We need 300 a year of the outlet that takes rinse water, about 7 l/min without pressure, from a spin dryer's 316L bowl into a silicone hose of 31.75 mm bore and 41 mm outside. It leaves through the bowl's 6.35 mm back plate, flush inside, with its centre 15 mm above the floor of the trough that feeds it, and then passes a 50 mm hole in a 25.4 mm aluminium plate lying directly behind. The hose's clamp is 12 mm wide and its screw stands 10 mm proud of the hose, so it has to sit behind that plate, where a screwdriver reaches it.

The job is a plain spigot, and standard DN25 pipe in 316L, 33.7 × 1.6 mm, does it with two saw cuts. It welds to the bowl and is electropolished with it.

- The hose stretches from 31.75 to 33.7 mm, about 6%. With a clamp and no pressure, that grips without a barb.
- The 30.5 mm bore reaches 15.25 mm below the centre, 0.25 mm under the trough's floor, so no lip holds water in the trough.
- The length of 70 mm adds up from 6.35 mm in the back plate, 25.4 through the aluminium plate, 6.25 of free space and 32 under the hose. The clamp then has 10 mm of pipe under the hose on either side of it.
- With the same grip, a stub 20 mm shorter would draw the clamp into the 50 mm hole. Its screw reaches 20.5 + 10 = 30.5 mm from the centre, and the hole only 25.

CAD program (OpenSCAD, mm):

```openscad
// Drain stub.

$fn = 96;

STUB_D = 33.7;
STUB_L = 70;
STUB_WALL = 1.6;

eps = 0.01;

module make_ring(inner, outer, height) {
    difference() {
        cylinder(d = outer, h = height);
        translate([0, 0, -eps])
            cylinder(d = inner, h = height + 2 * eps);
    }
}

make_ring(STUB_D - 2 * STUB_WALL, STUB_D, STUB_L);
```
